- Joins a V-tail to the end of a model aircraft's tail boom, and is the rear point on which the aircraft stands.
- Datum: centre of the boom's rear end; x forward, z up.
- Boom: carbon tube 10 × 8 mm. An upright slot, 2 mm wide, crosses its end, with the first 6 mm free. Two 1.6 mm control rods leave the bore at y ±2.8.
- The two foam panels rise 36° to each side, and their middle planes meet at z 17.5. Under each root is a flat, 5.5 mm below that plane, 20 mm wide and reaching from x −28 to 26.
- Each panel has a 4 mm carbon spar (3.96 mm across) at x −8, 2.2 mm below its plane. The spar must plug in and be lockable; a 2.1 mm hole crosses it at right angles to the panel's plane, 7 mm from its inner end, which lies 1 mm out from where the middle planes meet. Round the spar each root has a slot for a socket, open below: 7.2 mm wide, reaching 20.1 mm out and up to 1.4 mm above the middle plane.
- Level ground is at z −61; the wheels touch it 634 mm forward.
- Loads: 6 N down on each panel, 100 mm out; 15 N up from the ground.
- 10,000 a year.

Two angles must be right: the panels to each other and both to the boom. One moulding holds all of them.

A sleeve, 13.4 mm across, takes 34.5 mm of the boom. Four narrow lands inside it align the tube, and glue fills the room between them. A key 1.95 mm wide enters the boom's slot and sets the roll angle. The sleeve is open at the rear for the rods.

Above it a V-shaped seat, 1.8 mm thick, supports the panels' flats, so downward loads press onto it. Each spar plugs in 19 mm deep, and a small screw from below locks it. At the mouth the spar brings in 6 N × 80 mm = 480 N·mm.

A fin 2.2 mm thick reaches 30 mm below the boom's axis as a skid, and keeps boom and linkages off the ground. Unfilled nylon suits it, as it takes knocks without cracking.

The injection mould parts on the middle plane, with slides for the sleeve and the V. The slanting spar holes and the screw pilots are drilled in a jig.

The part in build123d (millimetres):

```python
"""Tail mount. x runs forward and z up as in the brief, but the brief's datum, the centre of the boom's rear end, lies at x -552, z 61 here."""

import math
from functools import cache
from itertools import pairwise
from build123d import *

DRAFT = 1
GLUE = 0.1  # bond line round the boom
TAIL_Z = 78.5
TAIL_ANGLE = 36
TAIL_SEAT, TAIL_SEAT_X, TAIL_SEAT_SPAN = -5.5, (-580, -526), 20  # flat under each panel's root
TAIL_SPAR_AT = (-560, 1, -2.2)
SPAR_HOLE = 4
SPAR_SOCKET, SPAR_CORES, TAIL_LOCK = 7, [(-1, 2.5), (5.5, 13.4)], 7  # its socket's width; from and to in y, its hollows; from its end to its screw
BOOM_Z = 61
BOOM_D = 10
BOOM_X = (-552, -160)
BOOM_SLOT, BOOM_KEY = 2, 6  # width and free length of the slot in its rear end; the key stops 0.2 short of that length
MOUNT_D, MOUNT_FRONT = 13.4, -517.5
SKID = [(-523, 57.5), (-539.5, 29, 2.5), (-555, 49, 12), (-569, 54.5, 20), (-590, 56.5, 6), (-600, 64, 1.2),
        (-584, 65.5, 6), (-577.5, 71), (-552.5, 71), (-552.5, 57.5)]
PYLON = [(-521, 65), (-524, 68.5, 3), (-523.3, 71.4), (-577, 71.4), (-573, 68), (-558, 67.5), (-551, 65)]
SKID_THICK, PYLON_THICK, SEAT_THICK = 2.2, 4.4, 1.8
FIT = 0.1


def tan(degrees):
    return math.tan(math.radians(degrees))


def grown(corners, by):
    """The outline of corners (u, v) or (u, v, radius), moved outward."""
    points = [Vector(*c[:2]) for c in corners]
    turn = math.copysign(1, sum(a.cross(b).Z for a, b in pairwise([*points, points[0]])))
    out = []
    for k, (point, corner) in enumerate(zip(points, corners)):
        before, after = (point - points[k - 1]).normalized(), (points[(k + 1) % len(points)] - point).normalized()
        point += (before + after).cross(Vector(0, 0, turn)) * by / (1 + before.dot(after))
        radius = [max(r + by * turn * math.copysign(1, before.cross(after).Z), 0.3) for r in corner[2:]]
        out.append((point.X, point.Y, *radius))
    return out


def rounded_path(points, radii, closed=False):
    """Straight lines through the points, with an arc of its radius at each corner."""
    ends, edges = [], []
    for k, (point, radius) in enumerate(zip(points, radii)):
        back, on = (points[k - 1] - point).normalized(), (points[(k + 1) % len(points)] - point).normalized()
        reach = radius / tan(back.get_angle(on) / 2) if radius else 0
        ends.append((point + back * reach, point + on * reach, -back))
    for (start, end, way), following in pairwise(ends + ends[:closed]):
        if start != end:
            edges.append(Edge.make_tangent_arc(start, way, end))
        edges.append(Edge.make_line(end, following[0]))
    return Wire(edges)


def outline(corners):
    """A flat face through corners (u, v) or (u, v, radius)."""
    return Face(rounded_path([Vector(*c[:2]) for c in corners], [sum(c[2:]) for c in corners], closed=True))


def symmetric(half):
    return [*half, *[(u, -v, *radius) for u, v, *radius in half[::-1]]]


def oblong(length, width, radius=0, at=(0, 0), angle=0):
    """The corners of a rectangle."""
    spots = [Vector(u * length / 2, v * width / 2).rotate(Axis.Z, angle) + at for u, v in ((-1, -1), (1, -1), (1, 1), (-1, 1))]
    return [(p.X, p.Y, radius) if radius else (p.X, p.Y) for p in spots]


def prism(corners, first, last, draft=DRAFT, plane=Plane.XY, true_at=None):
    """The outline drawn along the plane's normal from first to last, narrowing that way by the draft; it has its true size at first or true_at."""
    true_at = first if true_at is None else true_at
    lean = tan(draft) * math.copysign(1, last - first)
    return Solid.make_loft([plane.offset(h) * outline(grown(corners, (true_at - h) * lean)).outer_wire() for h in (first, last)], ruled=True)


def across(corners, first, last, draft=DRAFT, true_at=None):
    """A prism of corners (x, z) along y."""
    return prism(corners, -first, -last, draft, Plane.XZ, None if true_at is None else -true_at)


def turned(corners, plane=Plane.XY, angle=360):
    """The outline of corners (radius, height), revolved about the plane's normal."""
    return plane * Solid.revolve(Plane.XZ * outline(corners), angle, Axis.Z)


def lengthwise(z):
    """Coordinates whose normal is the airplane's x at height z, and whose x is up."""
    return Plane((0, 0, z), x_dir=(0, 0, 1), z_dir=(1, 0, 0))


def sided(place, side):
    """A place on the left side, or with side -1 its mirror image on the right."""
    plane = Plane(place)
    flip = lambda v: Vector(v.X, side * v.Y, v.Z)
    return Plane(flip(plane.origin), x_dir=flip(plane.x_dir), z_dir=flip(plane.z_dir)).location


def spot(place, x=0, y=0, z=0):
    return (place * Pos(x, y, z)).position


SIDES = {"left": 1, "right": -1}
TAIL = Location((0, 0, TAIL_Z), (TAIL_ANGLE, 0, 0))
TAIL_SPAR_PLACE = Location(TAIL_SPAR_AT, (-90, 0, 0))
SPAR_MOUTH = TAIL_SPAR_PLACE * Pos(0, 0, TAIL_SEAT_SPAN - TAIL_SPAR_AT[1])
TAIL_SCREW = Location((TAIL_SPAR_AT[0], TAIL_SPAR_AT[1] + TAIL_LOCK, TAIL_SEAT - SEAT_THICK), (180, 0, 0))


def tail_seat(top, bottom, span):
    """The half section (y, z) of the V under the tail panels."""
    edge = lambda y, z: (spot(TAIL, 0, y, z).Y, spot(TAIL, 0, y, z).Z)
    middle = lambda z: (0, TAIL_Z + z / math.cos(math.radians(TAIL_ANGLE)))
    return [middle(top), edge(span, top), edge(span, bottom), middle(bottom)]


def boom_bore():
    """The tail mount's socket: a shoulder stops the boom, a key clocks it, and four parallel lands in the drafted bore align it."""
    r, end, axis = BOOM_D / 2 + GLUE, BOOM_X[0], lengthwise(BOOM_Z)
    bore = turned([(0, end - 1.5), (r - 0.7, end - 1.5), (r - 0.7, end), (r, end), (r + 0.3, MOUNT_FRONT - 0.4), (r + 0.63, MOUNT_FRONT), (0, MOUNT_FRONT)], axis)
    land = [(r - 0.08, end), (r + 1, end), (r + 1, MOUNT_FRONT - 0.5), (r + 0.4, MOUNT_FRONT - 0.5), (r - 0.08, MOUNT_FRONT - 2.5)]
    half = BOOM_SLOT / 2 - 0.025
    key = [(end - 2, half), (end + BOOM_KEY - 1.2, half), (end + BOOM_KEY - 0.2, half - 0.4)]
    lands = [turned(land, Plane(axis.location * Rot(0, 0, angle - 6)), 12) for angle in (45, 135, 225, 315)]
    return bore.cut(*lands, prism(symmetric(key), BOOM_Z - BOOM_D, BOOM_Z + BOOM_D, 0))


def spar_cores():
    """The hollows in the left tail spar's socket, which leave two bridges over the spar."""
    x, _, z = TAIL_SPAR_AT
    above = prism(tail_seat(20, z - SPAR_HOLE / 2 - 0.05, 30), x - 5, x + 5, 0, Plane.YZ)
    return [above & prism(oblong(SPAR_HOLE + FIT, last - first, at=(x, (first + last) / 2)), 110, BOOM_Z, 0.5, true_at=TAIL_Z - 5) for first, last in SPAR_CORES]


@cache
def tail_mount_blank():
    x, _, z = TAIL_SPAR_AT
    socket = prism(tail_seat(z + SPAR_SOCKET / 2, TAIL_SEAT - 1, TAIL_SEAT_SPAN), x - 5, x + 5, 0, Plane.YZ)
    with BuildPart() as mount:
        add(across(SKID, 0, SKID_THICK / 2, 0))
        add(across(PYLON, 0, PYLON_THICK / 2, 0))
        add(prism(tail_seat(TAIL_SEAT, TAIL_SEAT - SEAT_THICK, TAIL_SEAT_SPAN), *TAIL_SEAT_X, 0, Plane.YZ))
        add(socket & prism(oblong(SPAR_SOCKET, 60, at=(x, 0)), BOOM_Z, 100, 0.5, true_at=TAIL_Z))
        add(spar_cores(), mode=Mode.SUBTRACT)
        mirror(about=Plane.XZ)
        add(turned([(0, MOUNT_FRONT), (MOUNT_D / 2, MOUNT_FRONT, 0.4), (MOUNT_D / 2, BOOM_X[0] - 1.5, 1), (0, BOOM_X[0] - 1.5)], lengthwise(BOOM_Z)))
        add(boom_bore(), mode=Mode.SUBTRACT)
    return mount.part


with BuildPart() as mount:
    add(tail_mount_blank())
    with Locations(*[sided(TAIL * SPAR_MOUTH, side) for side in SIDES.values()]):
        CounterSinkHole(SPAR_HOLE / 2, SPAR_HOLE / 2 + 0.4, TAIL_SEAT_SPAN - TAIL_SPAR_AT[1] + 0.5, 90)
    with Locations(*[sided(TAIL * TAIL_SCREW, side) for side in SIDES.values()]):  # for tapping screws 2
        Hole(0.8, TAIL_SPAR_AT[2] - TAIL_SEAT + SEAT_THICK)

result = mount.part
```
